The cables of a robot arm rise through the hollow input shaft of its swivel drive, which turns at up to 3,400 rpm. Please design the guard that keeps them off the shaft.

Take the top face of the drive's case as datum. The face is 80 mm across and has three M3 threads, 5 mm deep, evenly spaced on a 48 mm circle. The shaft is 30 mm across with a bore of 21 mm, and its upper end lies 0.3 mm below the datum. A pulley on its lower end finishes 68 mm below the datum, and the heads of its screws leave the same 21 mm free. Above the datum there is 6 mm of room.

The bundle is 15.2 mm across before its braided sleeve, and it twists by ±160° as the arm swings. The guard stays still with the case and carries no other load. We build 400 arms a year.

The guard must fit between a 15.2 mm bundle and a 21 mm spinning bore, so every tenth counts. I leave 0.6 mm to the shaft all round and make the wall 1 mm. That gives a sleeve of 19.8 mm outside and 17.8 mm inside.

It reaches 70 mm down, 2 mm past the pulley, so the cables never meet a turning edge. A flange 56 mm across and 2 mm thick takes the three M3 screws and stays well inside the 6 mm of headroom.

A flat underside would leave the flange only 0.3 mm above the shaft's end, half the gap I keep in the bore. A printed face can be out by that much, so the flange could rub. Its underside therefore has a recess 32 mm across and 0.3 mm deep, which gives 0.6 mm there too and leaves the flange 1.7 mm thick.

I print it in PA12 powder. A moulded sleeve would need draft, and half a degree over 70 mm takes 0.6 mm, the whole running gap. Printing keeps the tube straight, and 400 a year is a sensible number for it.

The mouth is rounded by 2 mm and the lower lip by 0.4 mm. The part is tumbled, because a raw printed surface would wear the braid.

CAD program (build123d, mm):

```python
"""Swivel guard."""

import math
from typing import NamedTuple
from build123d import *

DOWN = (Align.CENTER, Align.CENTER, Align.MAX)
PITCH = {2.5: 0.45, 3: 0.5, 4: 0.7, 5: 0.8, 6: 1, 8: 1.25, 12: 1.5, 25: 1.5}
CLEARANCE = {2.5: 2.9, 3: 3.4, 4: 4.5, 5: 5.5, 6: 6.6, 8: 9}
HEAD = {2.5: 4.5, 3: 5.5, 4: 7, 5: 8.5, 8: 13}
LEAD_IN = 0.5


class Holes(NamedTuple):
    """Like holes that start in the XY plane of a frame and run down its Z axis."""

    frame: Location
    points: list
    d: float
    depth: float
    kind: str  # drill, sink (flat-bottomed), tap (blind), thread (tapped through), ream (all the way), dowel (reamed blind, over a deeper drill), mill, or seat (bored)


class Reducer(NamedTuple):
    """A strain wave unit. Its flange stands on z = 0 and its output face lies at z = -reach."""

    size: int
    flange_d: float
    flange_t: float
    case_pcd: float
    body_d: float
    reach: float
    out_d: float
    out_pcd: float
    spigot_d: float
    boss_d: float
    boss_h: float
    shaft_d: float
    bore: float
    screw: float
    case_screws: int
    out_screw: float
    out_screws: int
    grams: float
    ratio: int
    rated: float
    peak: float
    tilt: float  # the moment that its bearing allows


class Servo(NamedTuple):
    """A servo motor. Its mounting face lies on z = 0 and its shaft points up."""

    side: float
    pilot_d: float
    pcd: float
    screw: float
    shaft_d: float
    stator_l: float
    brake_l: float
    encoder_l: float
    plate_t: float
    plate_l: float
    slot_y: float
    hub_d: float
    bearing_d: float
    grams: float
    watts: int
    top_rpm: int


class Stage(NamedTuple):
    """A toothed belt from a motor to the hollow input shaft of a reducer."""

    reducer: Reducer
    servo: Servo
    wheel: int
    pinion: int
    belt: float
    inboard: bool  # the belt runs at the reducer's output end
    wall: float  # of the link that the output is screwed to


def ring(pcd, count, start=0):
    turns = [math.radians(start + 360 * k / count) for k in range(count)]
    return [(pcd / 2 * math.cos(t), pcd / 2 * math.sin(t)) for t in turns]


def top(z):
    return Pos(0, 0, z)


SIZE_25 = Reducer(25, 107, 10, 96, 86, 26, 70, 56, 42, 80, 5, 30, 21, 5, 8, 5, 8, 1500, 100, 87, 204, 156)
SERVO_80 = Servo(40, 30, 46, 4, 8, 45, 22, 18, 4, 46, 27, 15, 16, 700, 80, 6000)
J1 = Stage(SIZE_25, SERVO_80, 52, 32, 225, True, 12)
GUARD_GAP, GUARD_WALL, GUARD_FLANGE, GUARD_POINTS = 0.6, 1, 2, ring(48, 3, 30)
SHAFT_SUNK = 0.3  # the shaft's upper end lies this far below the case's top face
RIM_T = 1
TEETH_W = 8
WHEEL_L = RIM_T + TEETH_W
WHEEL_SCREW = 2.5


def wheel_level(stage):
    """Where the reducer's pulley starts, along the reducer's axis."""
    r = stage.reducer
    return -(r.reach + stage.wall + r.out_screw + 1) if stage.inboard else r.flange_t + r.boss_h + 0.5


def wheel_pcd(r):
    return (r.shaft_d + r.bore) / 2


def core_depth(holes):
    """How deep the tap drill goes in a blind hole."""
    return holes.depth + 3 * PITCH[holes.d]


def sink(*groups):
    """Cuts holes into the part that is being built."""
    for holes in groups:
        with Locations(*[holes.frame * Pos(x, y) for x, y in holes.points]):
            Cylinder(holes.d / 2, holes.depth + (1.5 if holes.kind == "thread" else 0), align=DOWN, mode=Mode.SUBTRACT)
            if holes.kind == "tap":
                Cylinder((holes.d - PITCH[holes.d]) / 2, core_depth(holes), align=DOWN, mode=Mode.SUBTRACT)
            if holes.kind == "dowel":
                Cylinder(round(holes.d - 0.2, 1) / 2, holes.depth + 1, align=DOWN, mode=Mode.SUBTRACT)
            if holes.kind == "seat":
                Cone(holes.d / 2 - LEAD_IN, holes.d / 2 + LEAD_IN, 2 * LEAD_IN, align=DOWN, mode=Mode.SUBTRACT)


stage = J1
flange_d = 56

r, lip = stage.reducer, 0.4
way = min(r.bore, wheel_pcd(r) - HEAD[WHEEL_SCREW])  # through the shaft and between the heads of the pulley's screws
outside, length = way / 2 - GUARD_GAP, r.flange_t + r.boss_h - wheel_level(stage) + WHEEL_L + 2
inside = outside - GUARD_WALL
recess, roof = r.shaft_d / 2 + 1, GUARD_GAP - SHAFT_SUNK  # radius and depth of the recess that keeps the flange off the shaft's end
with BuildPart() as sleeve:
    with BuildSketch(Plane.XZ) as section:
        Polygon((inside, -length), (outside, -length), (outside, roof), (recess, roof), (recess, 0), (flange_d / 2, 0), (flange_d / 2, GUARD_FLANGE), (inside, GUARD_FLANGE), align=None)
        fillet(section.vertices().sort_by_distance((inside, GUARD_FLANGE))[0], GUARD_FLANGE)
        fillet(section.vertices().group_by(Axis.Y)[0], lip)
    revolve(axis=Axis.Z)
    if stage is J1:
        sink(Holes(top(GUARD_FLANGE), GUARD_POINTS, CLEARANCE[3], GUARD_FLANGE, "drill"))

result = sleeve.part
```
